A slip clutch clamps a loose bronze wheel on a 31 mm steel sleeve, and needs a ring that presses on one side of the wheel while turning with the sleeve. The wheel's friction face runs from the 31 mm bore to 50 mm across. Behind the ring sits a disc spring, 63 x 31 x 3.5, which touches it only with its inner edge, at 7.3 kN where the friction is 0.08 and at up to 15 kN where it is only 0.04. A 5 x 5 x 10 key in the sleeve, standing 2 mm proud, lies from 1 to 11 mm behind the wheel's face. The clutch slips at 24 N·m, half of it through this ring, in grease. Production is 300 a year, two per monitor.

The spring pushes near the bore, but the wheel must be pressed over its whole face. A thick ring spreads that force; 12 mm also covers the full length of the key. Outside it is 50 mm, the same as the friction face, and the bore is 31 mm so that it slides along the sleeve as the clutch is set.

Half the slip torque, 12 N·m, reaches the key at a radius of 15.5 mm as 770 N. On 2 mm of height and the key's 5 mm straight part that is 77 MPa, easy for 42CrMo4, which also gives the bronze a harder, flat partner.

It is turned and bored from tube and faced on both sides. The keyway is broached right through, with 0.3 mm of room over the key, so the key drives but does not centre the ring.

CAD program (build123d, mm):

```python
"""Pressure ring. z runs along the sleeve toward the wheel, whose friction face is at z = 71; the spring bears on the ring at z = 59."""

from collections import namedtuple
from build123d import *

X = Vector(1, 0, 0)
Y = Vector(0, 1, 0)
EASE = 0.5  # lead-in chamfers
Gearing = namedtuple("Gearing", "module teeth helix centres face length backlash starts rim hollow", defaults=[1, 0, 0])
Keyway = namedtuple("Keyway", "width height length middle turns", defaults=[(0,)])


def steps(z, *lengths):
    """One side of a turned piece as (r, z), from z on: each length is (diameter, end) or (diameter, diameter at its end, end)."""
    line = []
    for *ds, end in lengths:
        line += [p for p in ((ds[0] / 2, z), (ds[-1] / 2, end)) if not line or p != line[-1]]
        z = end
    return line


def eased(outside, inside=None, by=EASE):
    """The closed section of a turned piece, with a chamfer on each square edge."""
    line = outside + (inside or [(0, outside[0][1]), (0, outside[-1][1])])[::-1]
    section = []
    for a, p, b in zip(line[-1:] + line, line, line[1:] + line[:1]):
        u, v = Vector(*p) - Vector(*a), Vector(*b) - Vector(*p)
        if p[0] and u.normalized().cross(v.normalized()).Z > 0.99 and min(u.length, v.length) > 1.5 * by:
            section += [(round(q.X, 3), round(q.Y, 3)) for q in (Vector(*p) - u.normalized() * by, Vector(*p) + v.normalized() * by)]
        else:
            section.append(p)
    return section


DRIVE = Gearing(2, 28, 8.4, 42, 14, 28, 0.2, starts=2, rim=62.5, hollow=12)  # the bronze wheel and its worm
MOTOR_AXIS = Plane((DRIVE.centres, 0, 78), -X, Y)
DRIVE_Z0 = MOTOR_AXIS.origin.Z - DRIVE.face / 2
CLUTCH_SEAT = 31
CLUTCH_FACE = 50
PRESSURE_Z = DRIVE_Z0 - 12
CLUTCH_KEY = Keyway(5, 5, 10, PRESSURE_Z + 6)  # DIN 6885
PRESSURE_RING = eased(steps(PRESSURE_Z, (CLUTCH_FACE, DRIVE_Z0)), steps(PRESSURE_Z, (CLUTCH_SEAT, DRIVE_Z0)))


def spin(section, plane=Plane.XY, mode=Mode.ADD):
    """Revolves a section of (r, z) about the plane's z."""
    with BuildSketch(Plane(plane.origin, plane.x_dir, -plane.y_dir)) as sketch:
        Polygon(*section, align=None)
    revolve(sketch.sketch, Axis(plane.origin, plane.z_dir), mode=mode)


def key_floor(key, d):
    return d / 2 - {4: 2.5, 5: 3, 8: 4}[key.width]


def key_top(key, d):
    return key_floor(key, d) + key.height + 0.3


def key_slot(key, d, z0, z1, plane=Plane.XY):
    """The broached slots for parallel keys in a hub."""
    with BuildSketch(plane.offset(z0)) as sketch, PolarLocations(0, len(key.turns)):
        Rectangle(key_top(key, d), key.width, align=(Align.MIN, Align.CENTER))
    extrude(sketch.sketch, z1 - z0, mode=Mode.SUBTRACT)


with BuildPart() as body:
    spin(PRESSURE_RING)
    key_slot(CLUTCH_KEY, CLUTCH_SEAT, PRESSURE_Z, DRIVE_Z0)

result = body.part
```
